- Floor of a small crane's chassis; carries the battery and the hydraulics. 150 a year.
- Datum: middle of the front edge, x rearward, y sideways.
- A cross wall stands at x = 0 and a bulkhead at x = 1,052. Two 8 mm rails stand on top, inner faces at y = ±242; side skirts stand on it with their outer faces at y = ±292.
- A battery crate, 609 × 420 mm and about 265 kg, comes up from below, centred at x = 720. Three screw heads stand 4.4 mm proud of each of its long sides. Eight M10 bolts at x = 450, 630, 810, 990 and y = ±229.5 hold it, in 25 × 10 mm tapped bars inside the rails.
- Power pack, 26 kg: M10 from below at x = 65 and 155, y = 0.
- Valve bank, 14 kg: M10 at x = 290, y = ±100.
- Rain gets in, both between the rails and outside them.

Everything here is flat, so I cut one 6 mm S355 sheet by laser, 1,052 × 584 mm, and weld it in with the chassis. It ends at the cross wall, the bulkhead and the skirts' outer faces.

The battery decides the shape. A 624 × 434 mm opening leaves the crate's walls about 7 mm all round as it rises, and the screw heads on its long sides just under 3 mm. The plate between opening and rail is then only 25 mm wide, but the bolts pass 12.5 mm from the rail's face. Each carries 265 / 8 = 33 kg, so the rim hardly bends, and the tapped bars stiffen it.

All bolt holes are 11 mm, which gives M10 bolts room for the weldment's errors. Four 20 mm drains let the water out: two between the rails and two in the narrow bays outside them, which would otherwise hold it.

The model, in CadQuery:

```python
"""Belly. x counts from the crane's front axle, 260 mm ahead of the plate's front edge; z = 0 is the underside."""

import cadquery as cq

SIDES = (-1, 1)
CLEAR = {3: 3.4, 4: 4.5, 5: 5.5, 6: 6.6, 8: 9, 10: 11, 12: 13.5, 16: 17.5}  # ISO 273 clearance holes
WALL_X = 250
BULKHEAD_X = 1312
WALL_T = 10
BELLY_T = 6
BELLY_Y = 292
DRAINS = [(x, s * y) for x, y in ((580, 270), (640, 200)) for s in SIDES]  # in the belly
BATTERY_X = 980
WELL = (624, 434, 4)
GUIDE = (25, 10, WELL[0])
CRATE_BOLTS = [(x, s * (WELL[1] + GUIDE[0]) / 2) for s in SIDES for x in range(-270, 271, 180)]
PACK_AT, PACK_BOLTS = (370, 0), [(-45, 0), (45, 0)]
VALVE_AT = (550, 0)
VALVE_BOLTS = [(0, -100), (0, 100)]

well = (
    cq.Workplane("XY")
    .box(WELL[0], WELL[1], BELLY_T, centered=(True, True, False))
    .edges("|Z")
    .fillet(WELL[2])
    .translate((BATTERY_X, 0, 0))
)

plate = (
    cq.Workplane("XY")
    .box(BULKHEAD_X - WALL_X - WALL_T, 2 * BELLY_Y, BELLY_T, centered=(False, True, False))
    .translate((WALL_X + WALL_T, 0, 0))
    .cut(well)
    .faces(">Z")
    .workplane(origin=(0, 0, 0))
    .pushPoints([(PACK_AT[0] + x, y) for x, y in PACK_BOLTS] + [(VALVE_AT[0] + x, y) for x, y in VALVE_BOLTS])
    .hole(CLEAR[10])
    .pushPoints([(BATTERY_X + x, y) for x, y in CRATE_BOLTS])
    .hole(CLEAR[10])
    .pushPoints(DRAINS)
    .hole(20)
)

result = plate
```
